The white skin on the nose of a robot mower, which also houses its forward light.

- Datum: x from the centreline, y rearward, z up from the ground, mm.
- Surface, shared with the camera base behind: z 180 at y −280, 198 at −240, 213 at −200, 227 at −160, 242 at −120. It falls 16 at x = ±80, as a parabola.
- The camera base begins at y −107.4 in the middle and y −115 at x ±33.
- The sealed housing lies 2.7 below the surface. It has four pads with 3.3 holes, reached from inside, about 15 below the surface at (±18, −252) and (±22, −182), each at the foot of a well 7.6 wide. Under the light it has a tray 50 wide, from y −163 to −123.5, with its floor at z 220.
- Light funnel: mouth 43 wide below, 35 above, 15.5 high; centre at z 236.5, back at y −137, facing forward.
- Outdoors, hosed, knocked by branches. 60,000 a year.

The funnel's top is at z 244, well above the nose's surface there, so the cover needs a hood. I give it a top at 248 and a 2.5 mm wall, which leaves just over 1 mm above the funnel. Its front leans 26° and its sides 15°, so branches slide off and the mould releases it.

The rest is a 2.4 mm skin, 0.3 mm clear of the housing, both measured vertically; square to the slope the skin is about 2.3 mm thick at the rear and 2.0 mm at the front edge. It is ASA for the sun, injection moulded and parted along its edge. The light's window faces forward, across the mould's opening, so a slide from the front forms it. It fits the funnel with 0.05 mm all round, for glue.

Four bosses inside, 6.2 mm at the tip, stand on the pads and take 2.9 mm tapping screws from below. The white face has no holes but the window.

CAD program (CadQuery, mm):

```python
"""Nose cover."""

import math
import cadquery as cq

WALL = 2.5
DRAFT = 0.75
LEAST_DRAFT = 0.55
BLEND = WALL / 2
FIXING = {2.2: (5.2, 1.7, 2.6), 2.9: (6.2, 2.3, 3.3), 3.5: (7.4, 2.7, 4), 4.2: (8.6, 3.3, 4.6)}  # tapping screw: boss, pilot hole, clearance hole
SPINE_Y, SPINE, SPINE_CAMBER = range(-320, 1, 40), (152, 180, 198, 213, 227, 242, 254, 263, 270), 16  # the camber falls so far at 80 from the middle
NOSE_SCREWS = [(18, -252), (22, -182)]
COVER_BOSS = 12
NOSE_COVER_PLAN = [(42.5, -291.5, 14), (58.5, -185, 200), (59.5, -123, 4), (33, -116, 5), (29, -108, 3)]
NOSE_SKIN = 2.7
HOOD_PLAN, HOOD_Z, HOOD_LEAN = [(28, -161, 5), (36, -96, 5)], (222, 248), (26, 15, 5)
BEZEL, BEZEL_Z, BEZEL_BACK = (43, 35, 15.5), 236.5, -137  # width below and above, height


def tan(degrees):
    return math.tan(math.radians(degrees))


def both(points):
    """The points of the left side and their mirror images, anticlockwise."""
    return [*points, *((-p[0], *p[1:]) for p in reversed(points))]


def walls(corners, z0, z1, lean=DRAFT, inset=0, foot=None):
    """A solid from z0 to z1 whose flat sides pass through the anticlockwise corners at the height foot,
    set in by inset. They lean inward going up: by one angle, or by (front, the left sides in turn, rear)."""
    leans = [*lean[1:], *lean[-2:0:-1], lean[0]] if isinstance(lean, tuple) else [lean] * len(corners)
    points = [cq.Vector(x, y, z0 if foot is None else foot) for x, y, _ in corners]
    planes = []
    for p, q, angle in zip(points, points[1:] + points[:1], leans):
        inward = cq.Vector(p.y - q.y, q.x - p.x, 0).normalized()
        normal = (inward * tan(angle) + cq.Vector(0, 0, 1)).cross(q - p).normalized()
        planes.append((normal, normal.dot(p) + inset))

    low, high, rounds = [], [], {}
    for (m, c), (n, d), (_, _, r) in zip(planes[-1:] + planes, planes, corners):
        turn = m.x * n.y - m.y * n.x
        for ring, z in ((low, z0), (high, z1)):
            ring.append(cq.Vector(((c - m.z * z) * n.y - (d - n.z * z) * m.y) / turn, ((d - n.z * z) * m.x - (c - m.z * z) * n.x) / turn, z))
        if r and (r := r - math.copysign(1, turn) * inset) > 0.3:
            rounds.setdefault(r, []).append((low[-1] + high[-1]) * 0.5)
    faces = [low[::-1], high, *([low[k - 1], low[k], high[k], high[k - 1]] for k in range(len(low)))]
    shell = cq.Shell.makeShell([cq.Face.makeFromWires(cq.Wire.makePolygon(face, close=True)) for face in faces])
    body = cq.Workplane(obj=cq.Solid.makeSolid(shell))
    for r, middles in rounds.items():
        edges = [body.edges(cq.selectors.NearestToPointSelector(middle.toTuple())).val() for middle in middles]
        body = body.newObject(edges).fillet(r)
    return body


def peg(x, y, d, root, tip, draft=DRAFT):
    """A drafted boss or core pin that is d across at its tip."""
    length = abs(tip - root)
    return cq.Workplane(obj=cq.Solid.makeCone(d / 2 + length * tan(draft), d / 2, length, cq.Vector(x, y, root), cq.Vector(0, 0, tip - root)))


def pilot(x, y, screw, mouth, end):
    """The drafted hole for a tapping screw; it has its size where the screw grips."""
    return peg(x, y, FIXING[screw][1] - 2 * max(abs(end - mouth) - 5, 0) * tan(LEAST_DRAFT), mouth, end, LEAST_DRAFT)


# The top surface of the nose cover and the camera base.
spine = cq.Face.makeSplineApprox(
    [[cq.Vector(x, y, z - SPINE_CAMBER * (x / 80) ** 2) for x in range(-80, 81, 40)] for y, z in zip(SPINE_Y, SPINE)],
    tol=1,
    minDeg=3,
    maxDeg=6,
)


def under(surface, drop=0):
    return cq.Workplane(obj=cq.Solid.extrudeLinear(surface, cq.Vector(0, 0, -160))).translate((0, 0, -drop))


def height(surface, x, y):
    line = cq.Edge.makeLine(cq.Vector(x, y, 100), cq.Vector(x, y, 300))
    return round(max(v.Z for v in line.intersect(under(surface).val()).Vertices()), 1)


def roof(x, y):
    """Height of the upper housing's top."""
    return height(spine, x, y) - NOSE_SKIN


def well_floor(x, y):
    """Where a cover's boss stands in its well in the upper housing."""
    return round(roof(x, y)) - COVER_BOSS


def hood(t):
    return walls(both(HOOD_PLAN), HOOD_Z[0] - 4, HOOD_Z[1] - t, HOOD_LEAN, t, HOOD_Z[0])


def bezel_body(inset, back):
    """The fill light's funnel; z points forward from its back."""
    low, high, tall = (v / 2 for v in BEZEL)
    return walls(both([(low, -tall, 4), (high, tall, 4)]), back, 30, -1, inset, 18)


cover = (
    hood(0)
    .faces(">Z")
    .edges()
    .fillet(2.4)
    .union(under(spine))
    .intersect(walls(both(NOSE_COVER_PLAN), 160, 260, 0))
)

# the sharp inside edges where the hood rises from the top surface
cover = (
    cover.faces(cq.selectors.NearestToPointSelector((0, -220, 205)))
    .edges(cq.selectors.BoxSelector((-30, -163, 200), (30, -112, 250)))
    .fillet(BLEND)
)

room = under(spine, NOSE_SKIN - 0.3).union(hood(WALL).faces(">Z").edges().fillet(BLEND))
for x, y in both(NOSE_SCREWS):
    room = room.cut(peg(x, y, FIXING[2.9][0], roof(x, y) + 6, well_floor(x, y)))
cover = cover.cut(room)

for x, y in both(NOSE_SCREWS):
    cover = cover.cut(pilot(x, y, 2.9, well_floor(x, y), well_floor(x, y) + COVER_BOSS - 0.5))

cover = cover.cut(bezel_body(-0.05, 6).rotate((0, 0, 0), (1, 0, 0), 90).translate((0, BEZEL_BACK, BEZEL_Z)))

result = cover
```
